An operator sets the reach of a torch arm by turning a knob on an upright shaft. Design that shaft with its teeth. Heights are from the arm's axis.

The arm carries a rack, module 1, 20 degrees, with its pitch line 10 mm from the arm's axis. The teeth are up to 13.3 mm wide, centred on height 0. The shaft stands 17.8 mm from the arm's axis, in a block whose top is at +29. An 18 mm bore runs from the top down to −7, and a 10 mm bore goes on to −20. Once the shaft is in, a bush with a 10 mm bore fills the top 12 mm of the large bore.

The knob has a 10 mm bore from +35 to +55, with an M4 set screw at +42. A turn should move the arm no more than 50 mm. The hand gives up to 1 N m. Four hundred a year.

The shaft must drop in from above, so its teeth have to pass an 18 mm bore. Fifteen teeth of module 1 move the arm 47 mm a turn. So few teeth would be undercut, so the profile is shifted outwards by 0.3 mm. That gives a 17.6 mm tip diameter and suits the 17.8 mm centre distance.

The teeth are 14 mm wide, from −7 to +7, and cover the rack's full width. Above them is a 12.5 mm neck, smaller than the 13.1 mm tooth root, so the hob runs out freely. The neck's shoulder stops 0.2 mm under the bush and keeps the shaft down. Both ends are 9.96 mm, running in the lower bore and the bush.

A flat 4 mm from the axis, over the top 18 mm, takes the knob's set screw. The part is turned from C45 and then hobbed. At 1 N m the teeth carry 133 N, so they stay unhardened.

The model, in CadQuery:

```python
"""Arm pinion. Z = 0 is the underside of its teeth, 7 mm below the arm's axis."""

from math import acos, cos, degrees, pi, radians, sin, tan
import cadquery as cq

LEAD = 0.5  # lead-in chamfer
RUN = 0.04  # comes off a shaft that runs or slides
END_PLAY = 0.2
MODULE, PRESSURE, BACKLASH = 1, 20, 0.08
SET_TEETH, SET_SHIFT, SET_SHAFT, SET_FLAT = 15, 0.3, 10, 4  # 47 mm a turn
GUIDE_Z = (-20, 29)
SET_BUSH_L = 12
CROSS_FLOOR, CROSS_PILOT, CROSS_TEETH_W, CROSS_NECK, CROSS_TOP, CROSS_FLAT_L = -7, 12, 14, 12.5, 62, 18


def polar(radius, angle):
    return radius * cos(radians(angle)), radius * sin(radians(angle))


def stepped(steps, start=0, lead=LEAD):
    """A turned piece along Z, from steps of (diameter, length), with its ends chamfered."""
    corners, z = [], start
    for d, length in steps:
        corners += [(d / 2, z), (d / 2, z + length)]
        z += length
    first, last = corners[0][0], corners[-1][0]
    outside = [(first - lead, start), (first, start + lead), *corners[1:-1], (last, z - lead), (last - lead, z)]
    return cq.Workplane("XZ").polyline(outside + [(0, z), (0, start)]).close().revolve(360, (0, 0, 0), (0, 1, 0))


def tip_d(teeth, shift=0):
    return MODULE * (teeth + 2 + 2 * shift)


def tooth_gaps(teeth, width, shift=0):
    """The gaps of an involute spur gear that has a tooth on +X."""
    pitch_r, alpha = MODULE * teeth / 2, radians(PRESSURE)
    base, root, outer = pitch_r * cos(alpha), pitch_r + MODULE * (shift - 1.25), tip_d(teeth, shift) / 2 + 0.2
    half_tooth = (MODULE * (pi / 2 + 2 * shift * tan(alpha)) - BACKLASH) / (2 * pitch_r) + tan(alpha) - alpha
    foot = max(base, root + 0.25)
    radii = (foot, (foot + outer) / 2, outer)
    flank = [(r, 180 / teeth - degrees(half_tooth - tan(acos(base / r)) + acos(base / r))) for r in radii]
    right, left = [[polar(root, side * flank[0][1] * 0.8), *(polar(r, side * a) for r, a in flank)] for side in (-1, 1)]
    gap = (
        cq.Workplane("XY")
        .moveTo(*right[0])
        .lineTo(*right[1])
        .threePointArc(right[2], right[3])
        .lineTo(*left[3])
        .threePointArc(left[2], left[1])
        .lineTo(*left[0])
        .close()
        .extrude(width)
        .val()
    )
    return (
        cq.Workplane("XY")
        .polarArray(0, 180 / teeth, 360, teeth)
        .eachpoint(lambda loc: gap.moved(loc), useLocalCoordinates=True)
    )


CROSS_SHOULDER = GUIDE_Z[1] - SET_BUSH_L - END_PLAY - CROSS_FLOOR

pinion = stepped(
    [
        (SET_SHAFT - RUN, CROSS_PILOT),
        (tip_d(SET_TEETH, SET_SHIFT), CROSS_TEETH_W),
        (CROSS_NECK, CROSS_SHOULDER - CROSS_TEETH_W),
        (SET_SHAFT - RUN, CROSS_TOP - CROSS_SHOULDER),
    ],
    -CROSS_PILOT,
)
pinion = pinion.cut(tooth_gaps(SET_TEETH, CROSS_TEETH_W, SET_SHIFT))

# Flat on the -X side of the shaft's top end
flat = cq.Workplane("XY", origin=(-SET_FLAT - 20, 0, CROSS_TOP - CROSS_FLAT_L)).box(
    20, 40, CROSS_FLAT_L, centered=(False, True, False)
)

result = pinion.cut(flat)
```
